One gearmotor drives both wheels on its side of a robot through two roller chains. This part carries both chains on the gearbox's output flange. Datum: the flange's face, z outward.

- The flange has a 20 mm pilot hole 4 mm deep. On a 31.5 mm circle it has seven M5 threads, 10 mm deep, and one 5 mm locating hole.
- The chains are ISO 606 08B-1, 17 mm wide over their pins, and run at z = 12.1 and z = 32.9.
- Both drive 18-tooth sprockets, which must turn at the flange's speed and in step with each other.
- Torque is 60 N m at peak, in both directions, and one chain may take it all. Speed is 86 rpm.
- The hull's wall is at z = 51.7; screws go in from that side.
- 300 a year.

Equal speed asks for 18 teeth in each row, with a pitch radius of 36.6 mm. At 60 N m one chain pulls 1,640 N. Two bought sprockets on a stub shaft would need keys and could shift against each other. In one piece of C45 both rows are milled together, so they stay in step, and the teeth are induction hardened.

The screws have to reach the flange, so the 56 mm barrel is hollow: a 42 mm recess runs down to an 8 mm web. The barrel's outside stays 2.1 mm clear of the chains' plates. A spigot in the pilot hole centres the part.

Seven M5 screws at about 5.5 kN each hold by friction: 7 × 5,500 × 0.15 × 0.01575 = 91 N m, more than the peak. The eighth place has a 4 mm hole for a pressed-in shouldered pin, which sets the angle and backs the screws up.

The model, in build123d:

```python
"""Drive sprocket. Two rows of teeth in one piece, centred, pinned and screwed on the gearbox's output flange, whose face is z = 0."""

import math
from build123d import *

def sin(angle):
    return math.sin(math.radians(angle))


def cos(angle):
    return math.cos(math.radians(angle))


UP = (0, 0, 1)
CLEAR = {3: 3.4, 4: 4.5, 5: 5.5, 6: 6.6, 8: 9, 10: 11}
LEAD_IN = 0.5
COLLAR_X = 128
SLIP = 0.02
CHAIN_PITCH = 12.7
TEETH, TIP_D, TOOTH_W, TOOTH_SEAT_R, TOOTH_FLARE, TOOTH_RELIEF = 18, 77.8, 7.2, 4.3, 27.5, (1.2, 4)  # ISO 606
PITCH_R = CHAIN_PITCH / 2 / sin(180 / TEETH)
SPROCKET_HUB_D = 56
SPROCKET_L = 28
LANE_X = {"short": COLLAR_X - SPROCKET_L + TOOTH_W / 2, "long": COLLAR_X - TOOTH_W / 2}
BRACKET_X = 80
BRACKET_T = 8
GEARBOX_X = BRACKET_X - BRACKET_T
OUTPUT_FACE = 19.5
OUTPUT_PILOT = (20, 4)
OUTPUT_PCD = 31.5
OUTPUT_X = GEARBOX_X + OUTPUT_FACE
DRIVE_DOWEL = (5, 4)  # head, shank
SPROCKET_WEB, SPROCKET_RECESS_D, SPROCKET_HOLE, SPROCKET_SPIGOT_L = 8, 42, 14, 3


def ring(pcd, count, start=0):
    """Centres of holes on a bolt circle."""
    return [(pcd / 2 * cos(start + 360 * k / count), pcd / 2 * sin(start + 360 * k / count)) for k in range(count)]


def chamfered(points):
    """A turned outline of (r, z); a third number breaks that corner."""
    out = []
    for k, (r, z, *size) in enumerate(points):
        for other in (points[k - 1], points[(k + 1) % len(points)]) if size else ():
            share = size[0] / math.dist((r, z), other[:2])
            out.append((r + (other[0] - r) * share, z + (other[1] - z) * share))
        out += [] if size else [(r, z)]
    return out


def half_section(points):
    with BuildSketch(Plane.XZ) as section:
        Polygon(*chamfered(points), align=None)
    return section.sketch


def circles(d, centres, plane=Plane.XY):
    with BuildSketch(plane) as sketch:
        with Locations(*centres):
            Circle(d / 2)
    return sketch.sketch


def holes(d, centres, plane=Plane.XY, depth=30):
    """Plain holes, cut to both sides of the plane."""
    extrude(circles(d, centres, plane), depth, both=True, mode=Mode.SUBTRACT)


OUTPUT_DOWEL, *OUTPUT_HOLES = ring(OUTPUT_PCD, 8)


def tooth_row(middle):
    """Turned outline of a row of teeth, rising in z, with its sides relieved toward the tips."""
    (relief, depth), low, high = TOOTH_RELIEF, middle - TOOTH_W / 2, middle + TOOTH_W / 2
    return [(TIP_D / 2 - depth, low), (TIP_D / 2, low + relief), (TIP_D / 2, high - relief), (TIP_D / 2 - depth, high)]


def tooth_gap(reach):
    """The gap on the +x side: the roller's seat and two straight flanks."""
    x, y = PITCH_R - TOOTH_SEAT_R * sin(TOOTH_FLARE), TOOTH_SEAT_R * cos(TOOTH_FLARE)
    far_x, far_y = x + reach * cos(TOOTH_FLARE), y + reach * sin(TOOTH_FLARE)
    with BuildSketch() as gap:
        with BuildLine():
            ThreePointArc((x, y), (PITCH_R - TOOTH_SEAT_R, 0), (x, -y))
            Polyline((x, -y), (far_x, -far_y), (far_x, far_y), (x, y))
        make_face()
    return gap.sketch


def cut_teeth(length):
    gap = extrude(tooth_gap(5.5), length, dir=UP, mode=Mode.PRIVATE)
    with PolarLocations(0, TEETH):
        add(gap, mode=Mode.SUBTRACT)


INNER_ROW, OUTER_ROW = (tooth_row(x - OUTPUT_X) for x in LANE_X.values())
DRIVE_SPROCKET_L, BARREL_R, SPIGOT_R = COLLAR_X - OUTPUT_X, SPROCKET_HUB_D / 2, (OUTPUT_PILOT[0] - SLIP) / 2
DRIVE_SPROCKET_SECTION = [
    (SPROCKET_HOLE / 2, -SPROCKET_SPIGOT_L), (SPIGOT_R, -SPROCKET_SPIGOT_L, LEAD_IN), (SPIGOT_R, 0), (BARREL_R, 0, LEAD_IN), (BARREL_R, INNER_ROW[0][1]), *INNER_ROW,
    (BARREL_R, INNER_ROW[-1][1]), (BARREL_R, OUTER_ROW[0][1]), *OUTER_ROW, (SPROCKET_RECESS_D / 2, DRIVE_SPROCKET_L, LEAD_IN),
    (SPROCKET_RECESS_D / 2, SPROCKET_WEB), (SPROCKET_HOLE / 2, SPROCKET_WEB)]

with BuildPart() as sprocket:
    revolve(half_section(DRIVE_SPROCKET_SECTION), Axis.Z)
    cut_teeth(DRIVE_SPROCKET_L)
    holes(CLEAR[5], OUTPUT_HOLES)
    holes(DRIVE_DOWEL[1] - SLIP, [OUTPUT_DOWEL])

result = sprocket.part
```
